On a sliding carriage, this part bridges the guide and carries the hinges of a folding stop arm. Take x from the carriage's middle, y rearward from the guide's centre and z from the part's underside. It stands on the edge of an upright plate, y 42 to 57, with M5 threads at y 49.5, x ±35, ±100 and ±180. Two hinges lie on top, with M6 screws at y 2, x ±120 and ±160, and their axis at y −19. The arm's own plate begins at y −20. The guide's top is 3 mm below. A guard fastens to the +x end with M4 screws at y 0 and 30. The stop's thrust of 2,080 N acts along x at y −116. We build 150 a year in a dusty shop.

Thrust at y −116 acts 165.5 mm from the row of M5 screws and turns the plate on it with 344 N m. Spreading six screws over 360 mm keeps that moderate: the outermost see 710 N across and 347 N along, together 790 N, which their clamping has to hold by friction.

The plate is 400 × 76 × 8 mm, milled from 6061 and anodised black. Eight millimetres give the hinges' M6 screws 8 mm of thread, and leave room for M4 threads in the end face. The front edge stops at the hinge axis, y −19, 1 mm short of the arm's plate, so the two never touch when the arm comes down. The M5 screws are countersunk.

The part in CadQuery (millimetres):

```python
"""Top plate."""

import math
import cadquery as cq

PITCH = {3: 0.5, 4: 0.7, 5: 0.8, 6: 1, 8: 1.25, 10: 1.5, 12: 1.75}
CLEAR = {3: 3.4, 4: 4.5, 5: 5.5, 6: 6.6, 8: 9, 10: 11, 12: 13.5}
BACK_Y = 42
BACK_T = 15
DECK_L = 400
DECK_T = 8
DECK_SCREWS, GUARD_SCREWS = (-180, -100, -35, 35, 100, 180), (0, 30)
HINGE_X = 140
HINGE_Y = -19
HINGE_SCREW = (20, 21)

BACK_FACE = BACK_Y + BACK_T
HINGE_SCREWS = [hinge + x for hinge in (-HINGE_X, HINGE_X) for x in (-HINGE_SCREW[0], HINGE_SCREW[0])]


def tapped(d, depth):
    """A blind tapped hole along -X from the origin, ending in the drill's point."""
    core = round(d - PITCH[d] + 0.01, 1)
    deep = depth + 3 * PITCH[d]
    tip = core / 2 * math.tan(math.radians(20))
    return (
        cq.Workplane("XY")
        .polyline([
            (0, 0),
            (0, d / 2),
            (-depth, d / 2),
            (-depth, core / 2),
            (-deep, core / 2),
            (-deep - tip, 0),
        ])
        .close()
        .revolve(360, (0, 0), (1, 0))
    )


part = (
    cq.Workplane("XY", origin=(0, HINGE_Y, 0))
    .box(DECK_L, BACK_FACE - HINGE_Y, DECK_T, centered=(True, False, False))
    .faces(">Z")
    .workplane(origin=(0, 0, DECK_T))
    .pushPoints([(x, BACK_Y + BACK_T / 2) for x in DECK_SCREWS])
    .cskHole(CLEAR[5], 11.2, 90)
    .faces(">Z")
    .workplane(origin=(0, 0, DECK_T))
    .pushPoints([(x, HINGE_Y + HINGE_SCREW[1]) for x in HINGE_SCREWS])
    .hole(6)
)

for y in GUARD_SCREWS:
    part = part.cut(tapped(4, 12).translate((DECK_L / 2, y, DECK_T / 2)))

result = part
```
